A spraying drone's lift-out tank needs a catch on each side, 8,000 a year, that lets go to a firm pull without tools; the pair should hold with about 70 N. Take the deck's underside as z = 0 and the tank's centre plane as x = 0. The tank's sump hangs through the deck with its side at x = 88 mm. In that side is a round-bottomed groove of 6 mm radius, 2.6 mm deep, with its middle at z = -38.7 mm and a straight part 26 mm long. Two M4 threads above the deck, 11 mm apart along the groove's direction at x = 107.3 mm, are free for fixing. Expect vibration, farm chemicals and daily washing.

The catch has to flex at every refill and resist chemicals, so I make it a leaf of stainless spring steel, 22 mm wide and 0.8 mm thick. It is laser-cut and bent.

A flange takes both screws. The leaf hangs 4 mm clear of the sump, and only its nose enters the groove. The nose slopes at 45° both ways, so the tank pushes it aside going in and coming out. It sits 1.3 mm below the groove's middle and bears on the lower flank, which draws the tank down.

The shape is the seated one. The free leaf is bent 7° further in, about 4.9 mm at the nose, and the sump pushes it 2.4 mm more in passing. Over a 39.6 mm lever that gives at most 1.5 × 193,000 × 0.8 × 7.3 / 39.6² = 1,080 MPa, against a tensile strength of about 1,350 in hard strip. But such strip begins to yield at about 1,000, and the leaf flexes at every refill, so this sum rules out neither a lasting set nor a fatigue crack. The 70 N hold, the pull that frees the tank, any lasting set and the leaf's life in refills are to be tested.

The part in CadQuery (millimetres):

```python
"""Tank catch. A leaf under the deck whose nose snaps into the sump's dent"""

import math
import cadquery as cq

ROTOR_XY = 594
FRONT_SWEEP = 35
CLEAR = {3: 3.4, 4: 4.5, 5: 5.5}
CATCH_W = 22
CATCH_T = 0.8
CATCH_R = 3.2
CATCH_SCREWS = (-5.5, 5.5)
CATCH_PATH = [(114, -0.4), (92.5, -0.4), (92.5, -32), (84.5, -40), (92.5, -48)]  # from the deck's underside
LEG_AT = 566
BRACKET_HOLES = [(-10, 26), (-10, -26), (-52, 34), (-52, -34)]


def polar(r, angle):
    return r * math.cos(math.radians(angle)), r * math.sin(math.radians(angle))


LEG_X = ROTOR_XY - polar(LEG_AT, FRONT_SWEEP)[0]
u, v = BRACKET_HOLES[1]
SIDE_X = LEG_X + polar(u, -FRONT_SWEEP)[0] - polar(v, -FRONT_SWEEP)[1]  # x of the two M4 threads above the deck, worked out from the landing gear's bracket holes on the same line

path = cq.Wire.makePolygon([cq.Vector(x, 0, z) for x, z in CATCH_PATH]).fillet(CATCH_R + CATCH_T / 2)

catch = (
    cq.Workplane("YZ", origin=(CATCH_PATH[0][0], 0, CATCH_PATH[0][1]))
    .rect(CATCH_W, CATCH_T)
    .sweep(path)
    .copyWorkplane(cq.Workplane("XY"))
    .pushPoints([(SIDE_X, y) for y in CATCH_SCREWS])
    .circle(CLEAR[4] / 2)
    .cutBlind(-CATCH_T)
)

result = catch
```
